This is the raised deck of a sewer crawler, 200 a year. Distances are behind its front face and above the line of the lift's pins.

- Rails on both flanks, 90 apart: M4 at 21 (+25, +12, −3), 195 (+25), 192 (+15); M3 at 316 (±4), 175 (+13).
- Scissor arms: 18 high, sloping 8 to 38°. The outer ones, 39 to 44 off centre, slide along the pin line with their front ends, which reach forward to 28; the inner ones, 33 to 38 off centre, fall forward from a pivot on that line at 348.
- Actuator from the front, axis +15: 34 diameter to 115, 32 to 146, then a 26 nose. An M6 from below at 107 takes 1.2 kN.
- Its yoke, 20 high and 57.5 over the heads of its pins' screws, sweeps from 155 to 264.
- Lamp on the front: M3 at ±30.5 across, −3 and +31. Its O-ring, 39.5 across its middle line, lies round the actuator's bore.
- Head socket below, at −8: M3 at ±34.5 across, 14, 53, 92 and 131. Its O-ring's middle line is 59 wide and runs from 3.5 to 128.5.

The front part must stay dry under water.

One milled 6061 block carries everything, so the actuator's bore, the rails' flanks and both sealing faces keep their places without joints that could leak.

The bore steps from 34 to 32 mm at 115 mm, so the actuator's O-ring slides freely until it reaches its lead-in. Ahead of that a bay 54 mm wide is the dry room, open downward into the head socket. An M6 holds the actuator: 1,200 / 20 = 60 MPa in shear.

The yoke runs in an open channel 59 mm wide. Towards the tail its roof drops to 25.4 mm, just over the yoke, because the top slopes down there; this leaves 5.7 mm of metal.

The arms shape the underside. Behind the front end the keel is 76 mm wide, to pass between the outer arms, and it narrows to 64 mm inside the inner ones. At the rear the underside is 10 mm above the pins, 1 mm clear of the arms' rounded ends.

CAD program (build123d, mm):

```python
"""Upper housing. x runs across, y aft and z up; z = 0 is the line of the upper pins, and the front face is at y = -186.

The sizes of wheels, chassis and head serve only TAPPED, which lists the whole crawler's threads; this part cuts those under its own name.
"""

import math
from collections import namedtuple
from build123d import *

PITCH = {1.6: 0.35, 2: 0.4, 2.5: 0.45, 3: 0.5, 4: 0.7, 5: 0.8, 6: 1, 8: 1.25}  # ISO 261 coarse
CLEAR = {1.6: 1.8, 2: 2.4, 2.5: 2.9, 3: 3.4, 4: 4.5, 5: 5.5, 6: 6.6, 8: 9}  # ISO 273 medium
SINK = 2.24  # ISO 10642 head, in diameters
LEAD_IN, RING_LEAD_IN, STEP_LEAD_IN = 0.4, 1, 0.8  # chamfers at the mouth of a seat, and at the mouth and the step of a bore that an O-ring enters
UP, DOWN, AFT, FORE = (0, 0, 1), (0, 0, -1), (0, 1, 0), (0, -1, 0)
SIDES = (1, -1)  # left, right
Tap = namedtuple("Tap", "at along d depth through pitch", defaults=(False, 0))


def polar(r, degrees):
    return r * math.cos(math.radians(degrees)), r * math.sin(math.radians(degrees))


def bolt_circle(r, count, start=0):
    return [polar(r, start + 360 * k / count) for k in range(count)]


TYRE_X = 147
AXLE_PITCH = 140
RIM_WEB = 6
RIM_BOLTS = bolt_circle(18, 3, -10)  # their heads are the drive pegs
SMALL_X = 68
HUB_FACE = 41
HUB_L = 44
ADAPTER_L = TYRE_X - RIM_WEB - SMALL_X - HUB_FACE
CASE_R = 32
CASE_X = 58
NOSE_GAP_X = 35
BODY_Y = -40
FRONT_PLUG = (0, BODY_Y - 0.5, 12)
TAIL_Y = 225
BAY_YS = (-28, 213)
BAY_FLOOR = -20
SEAL_GROOVE = {2: (2.7, 1.5), 1.5: (2.1, 1.15), 1: (1.4, 0.75)}  # O-ring cord: width and depth of its groove
COVER_BOLT_R = 28.5
COVER_BOLTS = [(k * AXLE_PITCH / 2, s * COVER_BOLT_R) for k in range(-2, 3) for s in SIDES] + [(s * (AXLE_PITCH + COVER_BOLT_R), 0) for s in SIDES]
LID_T = 4
LID_BOLTS = [(s * 46, y) for s in SIDES for y in (-33, 25, 88, 153, 218)]
GLAND_PAD_TOP = 17
GLAND_TILT, GLAND_YAW = 60, 25  # aft and away from the plug, so that the cable rolls up in one wide loop as the lift folds
LID_GLAND = (4, 2, (LID_T + GLAND_PAD_TOP) / 2)
LID_GLAND_OUT = (*polar(polar(1, GLAND_TILT)[1], 90 - GLAND_YAW), polar(1, GLAND_TILT)[0])
OIL_X, OIL_ANGLE, OIL_SEAT = 49, 126, CASE_R - 1
OIL_OUT = (0, *polar(1, OIL_ANGLE))
OIL_PLUGS = [(s * OIL_X, -AXLE_PITCH + OIL_SEAT * OIL_OUT[1], OIL_SEAT * OIL_OUT[2]) for s in SIDES]
GUARD_BOLTS = bolt_circle(20.5, 4)
REAR_CAMERA, AIR_VALVE, TOW_EYE_X = (28, 18), (-28, 18), 47  # x, z on the tail
END_FLOAT = 0.2
AXLE_END = SMALL_X + HUB_L - 0.5
BOSS_BOLTS = bolt_circle(19.5, 4, 45)
MOTOR_X = 18.4
MOTOR_Y = 43
BRACKET_TOP = 20
BRACKET_BOLT_XS, BRACKET_BOLT_ZS = (-34, 0, 34), (4, 13.5)  # across, and ahead of the motors' faces
BRACKET_BOLTS = [(x, z) for x in BRACKET_BOLT_XS for z in BRACKET_BOLT_ZS]
MAIN_BOARD_POSTS = [(s * 31, 179) for s in SIDES]
LUG_BOLTS = [(-126, -27.7), (-146, -27.7)]
HOOK_BOLT_YS = (-80, -60)
ARM_L = 314
ARM_T = 5
INNER_ARM_X = 33
RAIL_X = 45
RAIL_BOLT_X = 54
RAIL_BOLT_YS = (-20, 50, 110, 180)
UPPER_BOLTS = [(-165, 25), (-165, 12), (-165, -3), (9, 25), (6, 15)]
TAIL_BOLTS, EDGE_BOLT = [(130, 4), (130, -4)], (-11, 13)
SCREW_Z = 15
SCREW_D = 10
SCREW_LEAD = 2
NUT_L = 18
RAM_ENDS = (-23, 47)
RAM_SPIGOT = (12, 10)
YOKE_X = 19
YOKE_GAP_X = 13.5
YOKE_BOLT = RAM_ENDS[1] + RAM_SPIGOT[1] / 2
DECK_X, DECK_YS, DECK_TOP, DECK_UNDER, DECK_EDGE = RAIL_X, (-186, 172), 38, 10, 5
DECK_CREASE_Y, DECK_TAIL_TOP = 45, 17
KEEL_X, KEEL_Z, KEEL_Y = 38, -8, -40
DECK_BAY_X, DECK_BAY_YS, DECK_BAY_TOP, POCKET_R = 27, (-179, -88), 34, 6.5
CHANNEL_X, CHANNEL_YS, CHANNEL_TOPS = 29.5, (KEEL_Y + 2, 34, 87), (29, 25.4)  # over the actuator's nose, then over the yoke
ACTUATOR_D, LIFT_MOTOR_Y, FLANGE_L = 34, -86, 14
SEAL_BORE = 32
SEAL_BORE_Y = -71
NOSE_D = 26
THRUST_BOLT_Y = LIFT_MOTOR_Y + FLANGE_L / 2  # an M6 takes the motor's torque and the screw's thrust
COUPLING_Y = -76.5


def ring_groove(d, z, cord=1.5):
    """Outline of an O-ring's groove in a spigot of this diameter."""
    width, depth = SEAL_GROOVE[cord]
    root = round(2 * d) / 2 - 2 * depth
    return [(d, z - width / 2), (root, z - width / 2), (root, z + width / 2), (d, z + width / 2)]


HEAD_DROP = 40  # roll axis under the upper pins
SOCKET_BOLTS = [(s * 34.5, y) for s in SIDES for y in (-172, -133, -94, -55)]
LINK_SOCKET = (-13, -75.5, -28)
DECK_VALVE = (-LINK_SOCKET[0], *LINK_SOCKET[1:])  # charges the deck, the lamp and the head, which are one air space
DECK_BOARD_Z = -35
DECK_BOARD_HOLES = [(s * 22, y) for s in SIDES for y in (-130, -103)]
LAMP_T = 12
LED_TOP = 59
LAMP_FLOOR = 2.5
BEZEL_BOLTS = [(0, 73)] + [(s * x, y) for s in SIDES for x, y in ((52, 61), (58.7, 12), (37, -35))]
LAMP_BOLTS = [(s * x, y) for s in SIDES for x, y in ((30.5, 37), (30.5, 71))]
LAMP_BOARD_HOLES = [(s * 9, LED_TOP) for s in SIDES]
LATCH_BOLT_Z = -12
NECK_BACK = -28
COLLAR_D = 56
ROOT_Z = 7
ROOT_FLOOR = 26
CAP_BACK, CAP_T, CAP_BOLTS = -44.5, 3, bolt_circle(20.5, 3, 90)
FINE_MODULE = 0.5
ROLL_PINION_SCREW_Z = -39.5
BRIDGE_Z = -32
BRIDGE_BOLTS = [(s * 11.5, -17.5) for s in SIDES]
SPINDLE_BOLTS = bolt_circle(26.6, 4, 45)
SLIP_BOLTS = bolt_circle(9.5, 2)
HEAD_BOARD_HOLES = bolt_circle(17, 2)
SWING_Z = 86
CHEEK_OUT = 31
CHEEK_BOLTS = [(0, 117)] + [(s * 25.5, z) for s in SIDES for z in (35, 99)]
WORM_TEETH = 40
WORM_D = 7
WORM_ZS = (78.5, 93.5)
WORM_X = (FINE_MODULE * WORM_TEETH + WORM_D) / 2
SWING_MOTOR_Z = 65
SWING_BOLTS = [(WORM_X - 10, SWING_MOTOR_Z - back) for back in (8, 1.5)]
BLOCK_BOLTS = [(s * 3.6, 6.5) for s in SIDES]  # across, and back from the bearing's face
WORM_BOLTS = [(WORM_X + x, z - s * back) for z, s in zip(WORM_ZS, SIDES) for x, back in BLOCK_BOLTS]
TRUNNION_SHOULDER = 22.8
TRUNNION_BORE = 8.5
TRUNNION_RING_Y = 22.1
DOG_Y = 17.2
TRUNNION = [*ring_groove(TRUNNION_BORE, TRUNNION_RING_Y, 1)[1:3], (10, TRUNNION_SHOULDER, 0.3), (10, CHEEK_OUT + END_FLOAT / 2), (11.5, CHEEK_OUT + END_FLOAT / 2)]
DOG_TAP_Z = 14
FACE_Z = 31
FACE_T = 7
RETAINER = (22.5, 9, 1.5)
RING_THREAD = (35, 0.5)
FACE_FRONT = FACE_T + RETAINER[2]
FACE_BOLTS = [(a * 25.3, b * 19.4) for a in SIDES for b in SIDES]
FACE_BOARD_HOLES = bolt_circle(22, 2)
WING_FLOOR = -1
ZOOM_BOLT_YS = (-6, 6)
ZOOM_FOOT_X = 25
WELL_HALF = 19
TAPPED = {
    "Chassis": [Tap((s * CASE_X, y, z), (-s, 0, 0), 3, 7) for s in SIDES for y, z in COVER_BOLTS]
    + [Tap((x, y, CASE_R), DOWN, 4, 7.2) for x, y in LID_BOLTS]
    + [Tap((s * RAIL_BOLT_X, y, CASE_R), DOWN, 4, 8.2) for s in SIDES for y in RAIL_BOLT_YS + HOOK_BOLT_YS]
    + [Tap((x, y, BAY_FLOOR), DOWN, 3, 7) for x, y in [(x, MOTOR_Y - z) for x, z in BRACKET_BOLTS] + MAIN_BOARD_POSTS]
    + [Tap(at, tuple(-v for v in OIL_OUT), 5, 12, True) for at in OIL_PLUGS]
    + [Tap((s * CASE_X, y, z), (-s, 0, 0), 5, CASE_X - NOSE_GAP_X, True) for s in SIDES for y, z in LUG_BOLTS]
    + [Tap(FRONT_PLUG, AFT, 12, BAY_YS[0] - FRONT_PLUG[1], True, 1.5)]
    + [Tap((x, TAIL_Y, z), FORE, 3, 7) for x, z in GUARD_BOLTS]
    + [Tap((s * TOW_EYE_X, TAIL_Y, 0), FORE, 6, 15) for s in SIDES]
    + [Tap((x, TAIL_Y, z), FORE, d, 16, True, p) for (x, z), d, p in (((0, 0), 20, 1.5), (REAR_CAMERA, 10, 1), (AIR_VALVE, 8, 1))],
    "Lid": [Tap(LID_GLAND, tuple(-v for v in LID_GLAND_OUT), 10, 8, pitch=1)],
    "Motor bracket": [Tap((s * MOTOR_X, BRACKET_TOP, z), FORE, 3, 6.5) for s in SIDES for z in BRACKET_BOLT_ZS],
    "Axle boss": [Tap((x, y, 0), UP, 3, 7) for x, y in BOSS_BOLTS],
    **{axle: [Tap((0, 0, AXLE_END), DOWN, 8, 11.5)] for axle in ("Wheel axle", "Drive axle")},
    "Wheel hub": [Tap((x, y, HUB_FACE), DOWN, 5, 9.2) for x, y in RIM_BOLTS],
    "Hub adapter": [Tap((0, 0, ADAPTER_L + 2.5), DOWN, 8, 16)],
    "Outer rim": [Tap((x, y, 0), UP, 5, 11.3) for x, y in RIM_BOLTS],
    "Outer arm": [Tap((x, 0, ARM_T), DOWN, 5, ARM_T, True) for x in (ARM_L / 2, ARM_L)],
    "Slider pin": [Tap((0, 0, 0), UP, 5, 8.2)],
    **{name: [Tap((0, 0, s * end), (0, 0, -s), 5, 10) for s in SIDES]
       for name, end in (("Lower shaft", RAIL_X), ("Upper shaft", RAIL_X), ("Link shaft", INNER_ARM_X), ("Tie bar", INNER_ARM_X))},
    "Lift nut": [Tap((0, 0, NUT_L), DOWN, SCREW_D, NUT_L, True, SCREW_LEAD)],
    "Ram": [Tap((0, -RAM_SPIGOT[0] / 2, YOKE_BOLT), AFT, 5, RAM_SPIGOT[0], True)],
    "Yoke": [Tap((s * YOKE_X, 0, 0), (-s, 0, 0), 5, YOKE_X - YOKE_GAP_X, True) for s in SIDES],
    "Lead screw": [Tap((0, 6.75, COUPLING_Y), FORE, 4, 4.8, True)],
    "Motor flange": [Tap((0, -ACTUATOR_D / 2, FLANGE_L / 2), AFT, 6, 10, True)],

    "Upper housing": [Tap((s * DECK_X, y, z), (-s, 0, 0), 4, 7.2) for s in SIDES for y, z in UPPER_BOLTS]
    + [Tap((s * DECK_X, y, z), (-s, 0, 0), 3, 5.5, True) for s in SIDES for y, z in TAIL_BOLTS] + [Tap((s * DECK_X, *EDGE_BOLT), (-s, 0, 0), 3, 7) for s in SIDES]
    + [Tap((x, y, KEEL_Z), UP, 3, 7) for x, y in SOCKET_BOLTS]
    + [Tap((x, DECK_YS[0], y - HEAD_DROP), AFT, 3, 6) for x, y in LAMP_BOLTS],
    "Head socket": [Tap((x, y, DECK_BOARD_Z), DOWN, 2.5, 5.4) for x, y in DECK_BOARD_HOLES] + [Tap(at, FORE, d, 7, True, 1) for at, d in ((LINK_SOCKET, 12), (DECK_VALVE, 8))],
    "Lamp body": [Tap((x, y, LAMP_T), DOWN, 2.5, 7.8) for x, y in BEZEL_BOLTS] + [Tap((x, y, LAMP_FLOOR), DOWN, 2, LAMP_FLOOR, True) for x, y in LAMP_BOARD_HOLES],
    "Neck": [Tap((x, y, NECK_BACK), UP, 3, 7.5) for x, y in CAP_BOLTS] + [Tap((0, -COLLAR_D / 2, LATCH_BOLT_Z), AFT, 4, 8.2)],
    "Neck cap": [Tap((x, y, CAP_BACK), UP, 2, CAP_T, True) for x, y in SLIP_BOLTS] + [Tap((x, y, BRIDGE_Z), DOWN, 2, 5.5) for x, y in BRIDGE_BOLTS],
    "Roll pinion": [Tap((0, 3.5, ROLL_PINION_SCREW_Z), FORE, 2, 2.6, True)],
    "Fork": [Tap((x, y, ROOT_Z), UP, 2.5, 6.5) for x, y in SPINDLE_BOLTS] + [Tap((x, y, ROOT_FLOOR), UP, 2, 3.7) for x, y in HEAD_BOARD_HOLES]
    + [Tap((x, s * CHEEK_OUT, z), (0, -s, 0), 2.5, 6.3, z > SWING_Z) for s in SIDES for x, z in CHEEK_BOLTS]
    + [Tap((x, CHEEK_OUT, z), FORE, 2, 3.4) for x, z in SWING_BOLTS + WORM_BOLTS],
    "Camera shell": [Tap((0, -TRUNNION[0][1], 0), AFT, 8, TRUNNION[0][1] - WELL_HALF, True, 0.75), Tap((0, DOG_Y, DOG_TAP_Z), DOWN, 3, DOG_TAP_Z - 3.8, True)]
    + [Tap((x, y, FACE_Z), DOWN, 2.5, 6.5) for x, y in FACE_BOLTS]
    + [Tap((s * ZOOM_FOOT_X, y, WING_FLOOR), DOWN, 3, 6) for s in SIDES for y in ZOOM_BOLT_YS],
    "Face plate": [Tap((x, y, 0), UP, 2, 3.8) for x, y in FACE_BOARD_HOLES] + [Tap((0, 0, FACE_FRONT), DOWN, RING_THREAD[0], 3.5, True, RING_THREAD[1])],
}
ABOVE, BELOW = (Align.CENTER, Align.CENTER, Align.MIN), (Align.CENTER, Align.CENTER, Align.MAX)
CUT = Mode.SUBTRACT


def facing(at, out, across=None):
    """A place whose z points along out."""
    return Plane(origin=at, x_dir=across, z_dir=out).location


def outline(points):
    """A flat face through the points, rounded where a point gives a radius."""
    corners = [p[:2] for p in points]
    clockwise = sum((b[0] - a[0]) * (b[1] + a[1]) for a, b in zip(corners, corners[1:] + corners[:1])) > 0
    with BuildSketch() as flat:
        Polygon(*(corners[::-1] if clockwise else corners), align=None)
        for u, v, radius in (p for p in points if len(p) == 3):
            fillet(flat.vertices().sort_by_distance((u, v))[0], radius)
    return flat.sketch


def both_sides(half):
    return half + [(-p[0], *p[1:]) for p in reversed(half)]


def half_section(profile):
    """A turned outline as (radius, z), with its chamfers cut."""
    points = [Vector(p[0] / 2, p[1]) for p in profile]
    section = []
    for k, (here, given) in enumerate(zip(points, profile)):
        ends = [here + (points[j % len(points)] - here).normalized() * given[2] for j in (k - 1, k + 1)] if len(given) == 3 else [here]
        section += [(p.X, p.Y) for p in ends]
    return section


def turned(profile, mode=Mode.ADD):
    revolve(Plane.XZ * outline(half_section(profile)), axis=Axis.Z, mode=mode)


def pilot_of(tap):
    """Diameter and full depth of the drilled hole under a thread."""
    pitch = tap.pitch or PITCH[tap.d]
    return round(math.ceil((tap.d - pitch) * 20 - 1e-6) / 20, 2), tap.depth + 1.5 * pitch + 0.1


def tapped(piece):
    for tap in dict.fromkeys(t._replace(at=0, along=0) for t in TAPPED[piece]):
        d, depth = pilot_of(tap)
        end = [(0, tap.depth)] if tap.through else [(d, tap.depth), (d, depth), (0, depth + d / 2 * math.tan(math.radians(20)))]
        with BuildPart(mode=Mode.PRIVATE) as hole:
            turned([(0, 0), (tap.d, 0), (tap.d, tap.depth), *end])
        with Locations(*[facing(t.at, t.along) for t in TAPPED[piece] if t[2:] == tap[2:]]):
            add(hole.part, mode=CUT)


def drilled(points, along, d, depth):
    with Locations(*[facing(at, along) for at in points]):
        Cylinder(d / 2, depth, align=ABOVE, mode=CUT)


def bored(points, along, d, depth, lead_in=LEAD_IN):
    drilled(points, along, d, depth)
    with Locations(*[facing(at, along) for at in points]):
        Cone(d / 2 + lead_in, d / 2, lead_in, align=ABOVE, mode=CUT)


def countersunk(points, along, screw, depth):
    drilled(points, along, CLEAR[screw], depth)
    with Locations(*[facing(at, along) for at in points]):
        Cone(SINK * screw / 2, screw / 2, (SINK - 1) * screw / 2, align=ABOVE, mode=CUT)


def pad(x0, x1, y0, y1, radius):
    return outline([(x0, y0, radius), (x1, y0, radius), (x1, y1, radius), (x0, y1, radius)])


front, rear = DECK_YS
with BuildPart() as housing:
    side = [(front, DECK_UNDER), (rear, DECK_UNDER), (rear, DECK_TAIL_TOP), (DECK_CREASE_Y, DECK_TOP), (front, DECK_TOP)]
    extrude(Plane.YZ * outline(side), DECK_X, both=True)
    fillet([e for e in housing.edges() if abs(e.center().X) > DECK_X - 1 and e.length > 100 and e.center().Z > DECK_TAIL_TOP], DECK_EDGE)
    keel = [(DECK_X, front), (DECK_X, -160), (KEEL_X, -160, 4.2), (KEEL_X, KEEL_Y)]
    extrude(Pos(0, 0, KEEL_Z) * outline(both_sides(keel)), DECK_UNDER - KEEL_Z)
    skirt = [(KEEL_X, KEEL_Y - 1), (KEEL_X, KEEL_Y), (32, KEEL_Y + 6, POCKET_R), (32, CHANNEL_YS[2] + 4, 8)]
    extrude(Pos(0, 0, -2) * outline(both_sides(skirt)), DECK_UNDER + 2)
    with Locations(*[(s * (DECK_X - 2.75), TAIL_BOLTS[0][0], DECK_UNDER) for s in SIDES]):
        Box(5.5, 14, DECK_UNDER - KEEL_Z, align=BELOW)
    extrude(Pos(0, 0, DECK_BAY_TOP) * pad(-DECK_BAY_X, DECK_BAY_X, *DECK_BAY_YS, POCKET_R), -50, mode=CUT)  # dry bay
    for end, top in zip(CHANNEL_YS[1:], CHANNEL_TOPS):
        extrude(Pos(0, 0, top) * pad(-CHANNEL_X, CHANNEL_X, CHANNEL_YS[0], end, POCKET_R), -40, mode=CUT)
    extrude(Pos(0, 0, DECK_TAIL_TOP) * pad(-32, 32, 96, 145, POCKET_R), -10, mode=CUT)
    bored([(0, front, SCREW_Z)], AFT, ACTUATOR_D, SEAL_BORE_Y - front, RING_LEAD_IN)
    bored([(0, SEAL_BORE_Y, SCREW_Z)], AFT, SEAL_BORE, KEEL_Y - SEAL_BORE_Y, STEP_LEAD_IN)
    drilled([(0, KEEL_Y, SCREW_Z)], AFT, NOSE_D + 1, 3)
    countersunk([(0, THRUST_BOLT_Y, KEEL_Z)], UP, 6, 8)
    tapped("Upper housing")

result = housing.part
```
